- Soft lower edge for the steel skirt of an indoor robot, on each side of an opening at the back.
- Datum: the robot's upright axis, at floor level.
- The skirt's inner face has a radius of 233.5 mm, and its lower edge is 20 mm above the floor.
- Each strip fills the arc from 29° (edge of the opening) to 44° (end of the skirt) from the rear. Another strip follows there.
- Door sills of 12 mm must pass beneath. Higher ones may brush it, in either direction.
- No load otherwise; dry carpet dust.
- Quantity: 24 a year.

A steel edge 20 mm up would strike anything taller, so the last few millimetres should bend. I use 2 mm EPDM sheet, cut as a plain rectangle. It is limp enough to follow the skirt's curve without being moulded.

The strip is 20 mm high. The upper 12 mm lie against the inside of the skirt as a glue face, and 8 mm hang free. Its edge is then 12 mm above the floor, level with the sill it must clear, and a slightly higher one folds it aside.

The 15° arc is about 61 mm long. I take 0.12° off each end, roughly 0.5 mm, so that neighbouring strips don't push each other off when the skirt parts are fitted.

The model, in build123d:

```python
"""Rear strip, drawn with its middle at -Y. Each of the two is turned about the robot's axis to its place, with its middle 36.5° from the rear."""

from build123d import *

BODY_R = 235
SKIRT_T = 1.5
SKIRT_HALF, SIDE_SKIRT_HALF, SKIRT_GAP = 65, 35.5, 0.12  # the skirt is in four, with seams at the bumper's ends; each part comes off outward
REAR_SKIRT_HALF = 180 - SKIRT_HALF - 2 * SIDE_SKIRT_HALF
REAR_RECESS_HALF = 29  # room for the rear castor, and beside it for a hand on the brake levers
STRIP_T, STRIP_Z, STRIP_TOP = 2, 12, 32


def outline(points):
    return Face(Wire.make_polygon([(u, v, 0) for u, v in points]))


def turned(points):
    """The half section (radius, height) of a round piece."""
    return Plane.XZ * outline(points)


def rolled(r0, r1, first, last, z0, z1, corner=0):
    """A rectangle rolled round the body's axis, between two bearings."""
    with BuildPart() as piece:
        revolve(Rot(0, 0, first - 90) * turned([(r0, z0), (r1, z0), (r1, z1), (r0, z1)]), Axis.Z, last - first)
        if corner:
            fillet([e for e in piece.edges().filter_by(GeomType.LINE) if abs(e.tangent_at().Z) < 0.5], corner)
    return piece.part


half = (REAR_SKIRT_HALF - REAR_RECESS_HALF) / 2

result = rolled(BODY_R - SKIRT_T - STRIP_T, BODY_R - SKIRT_T, SKIRT_GAP - half, half - SKIRT_GAP, STRIP_Z, STRIP_TOP)
```
